In a hoist's load brake, a toothed ring is clamped between two friction discs (56 mm outside, 30 mm inside) and turns freely on a 29.7 mm hub when the clamp opens. Seen from the hand wheel's side, with the axis as datum, the pawl pivots 24 mm to the right and 40 mm above. Its nose is 6 mm thick and catches straight above the axis. Its boss has 8 mm radius, so it comes within 38.6 mm of the axis. The load turns the ring clockwise with 16.4 N m at proof test; lifting turns it the other way, and the pawl clicks over. One turn equals 8.2 mm of load movement, and the load may sink no more than 0.5 mm before the pawl catches. The brake runs dry. 2,000 a year.

Sinking less than 0.5 mm takes at least 17 teeth. The ring has 24, which catch within 8.2 / 24 = 0.34 mm.

The tips are at 36 mm radius, 2.6 mm inside the pawl's boss. The roots are at 32 mm, outside the friction discs, so the clamped faces stay whole. Each tooth has a radial face toward the load's direction and a long slope behind it, which lifts the pawl when the ring turns the other way. A short land of 1.5 degrees keeps the tip from being a knife edge, and 0.5 mm radii ease the roots.

The pawl pushes with 16.4 N m / 34 mm = 480 N, a light load for the tooth, so wear decides the material. C45 is laser cut from 7 mm plate and hardened to 42 HRC. Hot-rolled 6 mm plate can come 0.3 mm thin, which would leave nothing to grind; 7 mm plate leaves at least 0.4 mm on each face. Grinding then takes it to 5.8 mm, which makes the friction faces flat and parallel, and finishes the 30 mm bore.

CAD program (FreeCAD, mm):

```python
"""Ratchet."""

import math
import FreeCAD as App
import Part
from FreeCAD import Vector

HUB_D = 30
RATCHET_T, RATCHET_R, RATCHET_ROOT, RATCHET_TEETH = 5.8, 36, 32, 24


def polar(r, angle):
    return Vector(r * math.cos(math.radians(angle)), r * math.sin(math.radians(angle)), 0)


pitch = 360 / RATCHET_TEETH
outline = [polar(r, k * pitch + a) for k in range(RATCHET_TEETH) for r, a in ((RATCHET_ROOT, 0), (RATCHET_R, 0), (RATCHET_R, 1.5))]

ratchet = Part.Face(Part.makePolygon(outline + outline[:1])).extrude(Vector(0, 0, RATCHET_T))
root_edges = [
    e for e in ratchet.Edges
    if e.BoundBox.ZLength > RATCHET_T / 2
    and math.hypot(e.CenterOfMass.x, e.CenterOfMass.y) < RATCHET_ROOT + 1
]
ratchet = ratchet.makeFillet(0.5, root_edges)
ratchet = ratchet.cut(Part.makeCylinder(HUB_D / 2, RATCHET_T + 2, Vector(0, 0, -1)))

result = ratchet
Part.show(result)
```
